In a 24 kV vacuum interrupter, this part carries the current from the fixed contact out to the line terminal. Heights count from the contact's back.

- The contact has a recess 16 mm wide and 2 mm deep in its back.
- A stainless end cup, 1.5 mm thick with a 32 mm hole, closes the vacuum. Its outer face is at 71 mm.
- The copper terminal, 30 mm wide, lies on the end at 101 mm. Its M10 screw is tightened to 9 kN in a steel bush, 13.9 mm across and 22 mm long, which this part holds.
- Epoxy is cast round it above the cup, up to 94 mm.
- It carries 630 A. The line pulls the terminal with 500 N lengthwise and 250 N sideways, 23 mm above the end.
- All vacuum joints are made in one furnace, which leaves copper soft.
- Three per breaker, 1,800 a year.

Copper is needed for the current, and oxygen-free copper because gas from ordinary copper would spoil a vacuum that is sealed for life. The stem is turned from both ends.

Where the 28 mm shank is bored for the bush, 462 mm² of copper remain, at 1.4 A/mm². The line's pull bends that section with 559 N x 30 mm = 17 N m, or 8 MPa. The sideways pull's twist must be tested.

A 15.9 mm spigot centres the contact. A collar of 37 mm carries the end cup from inside, and a 31.9 mm step above it fills the cup's hole with 0.1 mm left for braze.

Furnace-soft copper would not keep a thread, hence the steel bush. Its seat is 22.5 mm deep, so the bush lies 0.5 mm below the end and the terminal presses on copper alone: 9 kN on 419 mm² is 21 MPa. That end is silvered after brazing.

CAD program (CadQuery, mm):

```python
"""Fixed stem. Stands on the back of its contact; the upper end cup is brazed on its collar."""

import cadquery as cq

BRAZE = 0.1  # on the diameter of a brazed seat
TERMINAL_Z = 892
ENVELOPE_Z = 690
ENVELOPE_L = 160
CUP_H = 12
CUP_T = 1.5
CUP_HOLE = 32
CONTACT_Z = 785
CONTACT_T = 6
SPIGOT_D = 16
SPIGOT_L = 2
FIXED_STEM_D = 28
STEM_THREAD = 22
STEM_INSERTS, STEM_INSERT_SINK = {10: 14, 12: 16}, 0.5  # their seats, by thread


def boss(d, z0, z1):
    return cq.Workplane("XY", origin=(0, 0, z0)).circle(d / 2).extrude(z1 - z0)


def bar(d, z0, z1, edge=0.5):
    """A round bar, chamfered at both ends."""
    return boss(d, z0, z1).edges("%CIRCLE").chamfer(edge)


FIXED_STEM_L = TERMINAL_Z - CONTACT_Z - CONTACT_T

cup = ENVELOPE_Z + ENVELOPE_L + CUP_H - CONTACT_Z - CONTACT_T
stem = (
    bar(SPIGOT_D - BRAZE, 0.1 - SPIGOT_L, 1, 0.3)
    .union(bar(FIXED_STEM_D, 0, FIXED_STEM_L))
    .union(bar(37, cup - 6, cup - CUP_T))
    .union(boss(CUP_HOLE - BRAZE, cup - CUP_T, cup))
    .faces(">Z")
    .workplane(origin=(0, 0, FIXED_STEM_L))
    .hole(STEM_INSERTS[10], STEM_INSERT_SINK + STEM_THREAD)
)

result = stem
```
